This piece joins a landing leg to the underside of a quadcopter's lower plate. Datum: the point where the leg's axis meets that underside. Seen from outside, X points right along the skid.

The leg leans outward by 25°. It is a tube, 16 mm (+0/-0.1) with a 1 mm wall, and its end lies 6 mm down the axis. A slot 4.8 mm wide and 7.5 deep crosses that end at 45° to X, from outside left to inside right. The plate is 1.52 mm thick, with holes for M2.5 screws from above on a 32 mm square. It reaches 22 mm outboard and ±20 mm along X. Inboard, a battery begins 22 mm away.

Landing puts up to 48 N upward on the skid, 69 mm outboard and up to 145 mm along X, which twists the leg with up to 2.9 N m. The leg must come off by hex key from below. 4,000 a year.

An angled seat, keys and a clamp in one piece, 4,000 times a year, call for moulding. PA6-GF30 is stiff and tough; a drop test has to confirm that it is enough. The mould parts on the plane of symmetry, and slides form the flange's face and the tube's seat.

The flange is 40 x 44 x 4.5 mm and takes four brass inserts in drilled holes. A landing on the skid's end gives 48 N x 69 mm = 3.3 N m outward and 48 N x 145 mm = 7.0 N m along X, which together pull the worst insert with about 150 N at most. A rib on the outer side braces the barrel.

The tube stops on a shoulder. Two keys stand in its slots and take the twist, so the clamp need not. A cross cut and a slit free the barrel's lower end as a collar, which one M2.5 screw closes; its nut is held in a hexagon pocket. The seat is drafted except for an 8 mm band, where the collar grips.

The part in build123d (millimetres):

```python
"""Leg socket. The moulding, drilled for four heat-set inserts."""

from math import cos, radians, sin, tan
from build123d import *

M25_CLEAR = 2.8
PAD_X = 20
LEG_LEAN = 25
LEG_D = 16
TUBE_WALL = 1
DRAFT, SLIT_DRAFT, LEAD_IN, BLEND_R = 1.5, 0.6, 0.6, 1
SEAT_PLAY = 0.1  # of a 16 mm tube (+0/-0.1) at its seat's shoulder
GRIP_L = 8  # the band of a leg's seat that its clamp grips with, without draft
NUT_POCKET_AF, HEAD_POCKET_D = 5.15, 5.1  # for an M2.5 lock nut and an ISO 4762 head
CLAMP_GRIP = 3.5  # from a slit's middle to head and nut, so that an M2.5x12 stands three pitches out of its lock nut
KEY = (4.5, 7)
KEY_ANGLE = 45  # about the leg, clear of the socket's rib and of the slits
SOCKET_PITCH = 32
FLANGE_L, FLANGE_W, FLANGE_T, FLANGE_CORNER = 2 * PAD_X, 44, 4.5, 2.5
BARREL_AF, BARREL_L, BARREL_R = 24, 28, 3
SOCKET_SEAT = 6  # the tube's shoulder below the flange's face
RIB_T, RIB_END = 2.2, 19
GATE_LAND = 21  # from the leg's axis to a bevel on the flange's inner edge
RELIEF_AT, RELIEF_W, SLIT_W = 14.5, 1.6, 1.4  # the cuts that free the collar
LUG_AT, LUG_OUT, LUG_R, LUG_W = 22, 14.5, 4.4, 10
INSERT_D = 3.5
ON_BASE = (Align.CENTER, Align.CENTER, Align.MIN)
LEG_PLANE = Plane((0, 0, 0), x_dir=(1, 0, 0), z_dir=(0, -sin(radians(LEG_LEAN)), -cos(radians(LEG_LEAN))))


def rounded(corners):
    """A face through corners (x, y, radius)."""
    with BuildSketch() as shape:
        Polygon(*[c[:2] for c in corners], align=None)
        for x, y, radius in corners:
            if radius:
                fillet(shape.vertices().sort_by_distance((x, y, 0))[0], radius)
    return shape.sketch


def leg_seat(shoulder, mouth):
    """The room for the leg's end, along Z: drafted but for the clamp's grip, with a lead-in at its mouth, and two keys on its shoulder that keep the skid straight."""
    r, (width, length), slope = (LEG_D + SEAT_PLAY) / 2, KEY, tan(radians(SLIT_DRAFT))
    taper, bore = length * slope, LEG_D / 2 - TUBE_WALL
    flank = [(width / 2, shoulder, 0), (width / 2 - taper, shoulder + length, 0.45 * width)]
    key = rounded(flank + [(-x, z, radius) for x, z, radius in reversed(flank)])
    with BuildPart() as seat:
        with BuildSketch(Plane.XZ):
            grip = [(r + taper, shoulder + length + z) for z in (0, GRIP_L)]
            lip = r + (mouth - LEAD_IN - GRIP_L - shoulder) * slope
            Polygon((0, shoulder), (r, shoulder), *grip, (lip, mouth - LEAD_IN), (lip + LEAD_IN, mouth), (0, mouth), align=None)
        revolve(axis=Axis.Z)
        with BuildSketch(Plane.XZ):
            add(key)
        extrude(amount=LEG_D, both=True, mode=Mode.SUBTRACT)
        with Locations((0, 0, shoulder)):
            Cone(bore, bore + 2 * taper, 2 * length, align=ON_BASE)
    return seat.part


def socket_bore():
    """The leg's seat, the way through the flange and the collar's slit, along Z."""
    r, taper = LEG_D / 2, (BARREL_L - RELIEF_AT) * tan(radians(SLIT_DRAFT))
    seat = leg_seat(SOCKET_SEAT, BARREL_L)
    with BuildPart() as bore:
        with BuildSketch(Plane.XZ):
            Polygon((0, -r), (r - TUBE_WALL - 0.3, -r), (r - TUBE_WALL, SOCKET_SEAT), (0, SOCKET_SEAT), align=None)
        revolve(axis=Axis.Z)
        add(seat, rotation=(0, 0, KEY_ANGLE))
        with BuildSketch(Plane.XZ):
            Polygon((-SLIT_W / 2, RELIEF_AT), (SLIT_W / 2, RELIEF_AT), (SLIT_W / 2 + taper, BARREL_L), (-SLIT_W / 2 - taper, BARREL_L), align=None)
        extrude(amount=LUG_OUT + 2 * LUG_R)
    return bore.part


def socket_moulding():
    """Flange face on Z = 0, the leg leaning toward -Y. It is parted on X = 0, and its outer faces are drafted from there."""
    slope, flat, half = tan(radians(DRAFT)), BARREL_AF / 2, BARREL_AF / 2 * tan(radians(22.5))
    side = [(0, flat, 0), (half, flat - half * slope, BARREL_R), (flat, half, BARREL_R)]
    side += [(x, -y, r) for x, y, r in reversed(side)]
    octagon = rounded(side + [(-x, y, r) for x, y, r in reversed(side[1:-1])])
    x, y = FLANGE_L / 2, FLANGE_W / 2
    edge = [(0, y), (x - FLANGE_CORNER, y - x * slope), (x, y - x * slope - FLANGE_CORNER)]
    edge += [(u, -v) for u, v in reversed(edge)]
    across = Plane(LEG_PLANE.origin, x_dir=LEG_PLANE.y_dir, z_dir=(1, 0, 0))  # X outward, Y down the leg
    bore = LEG_PLANE * socket_bore()
    with BuildPart() as socket:
        with BuildSketch():
            Polygon(*edge, *[(-u, v) for u, v in reversed(edge[1:-1])], align=None)
        extrude(amount=FLANGE_T, dir=(0, 0, -1))
        with BuildSketch(Plane.XZ):
            Polygon((-x, 0), (-x, x * slope / 2 - FLANGE_T), (0, -FLANGE_T), (x, x * slope / 2 - FLANGE_T), (x, 0), align=None)
        extrude(amount=y, both=True, mode=Mode.INTERSECT)
        with BuildSketch(LEG_PLANE.offset(BARREL_L)):
            add(octagon)
        extrude(amount=BARREL_L + flat, dir=-LEG_PLANE.z_dir)
        split(bisect_by=Plane.XY, keep=Keep.BOTTOM)
        split(bisect_by=Plane.YZ)
        underside = socket.faces().filter_by(lambda face: face.normal_at().Z < -0.99)[0]
        fillet(underside.edges().filter_by(lambda e: e.center().X > 0.1 and e.center().length < flat + FLANGE_T + BLEND_R), BLEND_R)
        mirror(about=Plane.YZ)
        with BuildSketch(Plane.YZ):
            foot = LEG_PLANE.from_local_coords((0, flat - 0.5, RIB_END))
            Polygon((1 - y, -1), (foot.Y, foot.Z), (-flat, -1), align=None)
        extrude(amount=RIB_T / 2, both=True)
        with BuildSketch(across):
            with Locations((-(LUG_OUT + LEG_D / 2) / 2, LUG_AT)):
                SlotCenterToCenter(LUG_OUT - LEG_D / 2, 2 * LUG_R)
        extrude(amount=LUG_W / 2, both=True, taper=DRAFT)
        with BuildSketch(across):
            with Locations((-flat - 0.5, RELIEF_AT)):
                Rectangle(BARREL_AF, RELIEF_W)
        extrude(amount=flat + 1, both=True, taper=-1, mode=Mode.SUBTRACT)
        with BuildSketch(LEG_PLANE):
            Polygon((0, -GATE_LAND), (x, x * slope - GATE_LAND), (x, -FLANGE_W), (-x, -FLANGE_W), (-x, x * slope - GATE_LAND), align=None)
        extrude(amount=BARREL_L, both=True, mode=Mode.SUBTRACT)
        add(bore, mode=Mode.SUBTRACT)
        with Locations(across * Pos(-LUG_OUT, LUG_AT)):
            Cylinder(M25_CLEAR / 2, LUG_W, mode=Mode.SUBTRACT)
        with BuildSketch(across.offset(-LUG_W / 2)):
            with Locations((-LUG_OUT, LUG_AT)):
                RegularPolygon(NUT_POCKET_AF / 2, 6, major_radius=False, rotation=30)
        extrude(amount=LUG_W / 2 - CLAMP_GRIP, mode=Mode.SUBTRACT)
        with Locations(across * Pos(-LUG_OUT, LUG_AT, LUG_W / 2)):
            Hole(HEAD_POCKET_D / 2, LUG_W / 2 - CLAMP_GRIP)
    return socket.part


moulding = socket_moulding()
with BuildPart() as socket:
    add(moulding)
    with GridLocations(SOCKET_PITCH, SOCKET_PITCH, 2, 2):
        Hole(INSERT_D / 2, FLANGE_T)

result = socket.part
```
